- **Job:** the surface on which a noodle robot's dough lies while a blade shaves it. Staff stick a 5 kg block on it, and take it off by hand to wash it.
- **Blade:** its edge swings on an arc of 350 mm radius, 33° to either side of the middle. The whole arc moves 33 mm down the slope from the first layer to the last. Between cuts the board steps sideways, 190 mm in all.
- **Position:** it lies at 30° in a sheet-metal tray. The blade's lowest pass is 21 mm above the tray's floor.
- **Tray:** its lips will be set to the board's outline. They rise 12 mm, with an inside bend radius of 2 mm. An M4 wing screw, 6.5 mm above the floor, presses on one long edge.
- **Care:** wet dough, flour and daily washing.
- **Number:** 400 a year.

Each cut is an arc, and the next lies beside it. The area that the blade covers is therefore a crescent, and the board has that shape: 190 mm wide, like the traverse, with both long edges at a radius of 330 mm, close to the blade's own. The swing spans 2 × 350 × sin 33° = 381 mm and shifts by 33 mm, 414 mm in all, so the board is 440 mm long.

Faced plywood is stiff, light to lift off and kind to the blade. At 12 mm it is level with the tray's lips, stays 9 mm under the blade, and gives the wing screw a full edge to press on.

It is routed face down on a vacuum table, so the 2 mm chamfer round the underside is cut in the same clamping. The chamfer clears the tray's bends. Corners are rounded to 3 mm, and varnish seals faces and edges. Dough lies on it and it is washed daily, so the varnish must be waterproof and approved for contact with food, and the plywood must be bonded with waterproof glue.

The part in build123d (millimetres):

```python
"""Dough board. Its upper face is at z = 0, so the tray's floor lies at z = -12; y runs up the slope."""

import math
from build123d import *

BOARD_X = -42
BOARD_W = 190
BOARD_R = 330
BOARD_T = 12
BOARD_FOOT = -226
BOARD_HEAD = 214
BOARD_CHAMFER = 2
DOWN = (0, 0, -1)


def board_edge(x, y):
    """The point at y on the curved edge that passes through (x, 0)."""
    return Vector(x - BOARD_R + math.sqrt(BOARD_R ** 2 - y ** 2), y)


def crescent(inset=0):
    left, right, foot, head = BOARD_X + inset, BOARD_X + BOARD_W - inset, BOARD_FOOT + inset, BOARD_HEAD - inset
    with BuildSketch() as sketch:
        with BuildLine():
            outer = ThreePointArc(*(board_edge(right, y) for y in (foot, 0, head)))
            inner = ThreePointArc(*(board_edge(left, y) for y in (head, 0, foot)))
            Line(outer @ 1, inner @ 0)
            Line(inner @ 1, outer @ 0)
        make_face()
        fillet(sketch.vertices(), BOARD_CHAMFER + 1)
    return sketch.sketch


with BuildPart() as part:
    extrude(crescent(), amount=BOARD_T, dir=DOWN)
    chamfer(part.faces().sort_by(Axis.Z)[0].edges(), BOARD_CHAMFER)  # clears the bends of the tray

result = part.part
```
